A folding arm on a laser marker feels for the work's surface. Its spindle carries it, and drives it through a friction clutch that should slip at about 0.27 N m. Measure along the axis from the arm's middle, positive toward the motor.

The arm is 4 thick with a 6 mm bore. A disc spring, 12.5 x 6.2 and 0.5 high when fitted, presses on its motor side with 147 N, backed by an M6 x 0.75 nut 2 thick. The carriage has two bearing bores: 10 across from -5 to -2.2, and 5 across from 4.7 to 7.2. A ball runner overlaps the first at -5, and the motor's face the second at 7.2. The motor's 3 mm shaft, 2.5 over its flat, reaches in to -1.8.

The arm swings 90 degrees at 60 degrees a second. The arm, nut and spring are set between the two bores first; then the spindle goes in from the 10 mm side, and the motor from the other. Build rate: 2,000 a year.

All its outer faces are round and share one axis, so the spindle is turned from bar. 303 stainless cuts cleanly and needs no plating.

Its diameters fall toward the motor, 9.97, 5.97 and 4.97, so it goes in from one side, through cheek, arm and spring, and screws into the nut. Each has 0.03 of play in its bore. The wide head does two jobs: it turns in the 10 mm bearing, and its inner face backs the arm against the spring's 147 N.

The M6 x 0.75 thread starts inside the arm's bore, so the nut can close the spring fully. It ends at 4.5, 0.2 short of the cheek. The whole spindle is 11.7 long and stays 0.2 off the runner and 0.3 off the motor.

A D-shaped bore, broached 0.03 over the motor's shaft, takes the torque. The thinnest wall is 0.97, at the tip, where 0.27 N m causes 270 x 2.5/52 = 13 N/mm².

The model, in CadQuery:

```python
"""Probe spindle."""

import math

import cadquery as cq

ARM_T = 4
SPINDLE_HEAD, SPINDLE_D, SPINDLE_TIP, SPINDLE_X, SPINDLE_PLAY = 10, 6, 5, (-4.8, 6.9), 0.03
SPINDLE_THREAD, SPINDLE_CHAMFER = (1, 4.5), 0.3  # M6 x 0.75
GEAR_SHAFT_D = 3
GEAR_SHAFT_FLAT = 2.5


def round_bar(d, z0, z1):
    """A cylinder on the z axis."""
    return cq.Workplane("XY", origin=(0, 0, z0)).circle(d / 2).extrude(z1 - z0)


def shaft_section(play):
    """The gear motor's shaft with its flat, grown by the play."""
    r = (GEAR_SHAFT_D + play) / 2
    flat = GEAR_SHAFT_FLAT - (GEAR_SHAFT_D - play) / 2
    x = math.sqrt(r**2 - flat**2)
    return cq.Workplane("XY").moveTo(-x, flat).threePointArc((0, -r), (x, flat)).close()


left, right = SPINDLE_X
spindle = round_bar(SPINDLE_HEAD - SPINDLE_PLAY, left, -ARM_T / 2)
for d, shoulder in ((SPINDLE_D, SPINDLE_THREAD[1]), (SPINDLE_TIP, right)):
    bar = round_bar(d - SPINDLE_PLAY, left, shoulder)
    spindle = spindle.union(bar.faces(">Z").edges().chamfer(SPINDLE_CHAMFER))
spindle = spindle.cut(shaft_section(SPINDLE_PLAY).extrude(right - left, both=True))

result = spindle
```
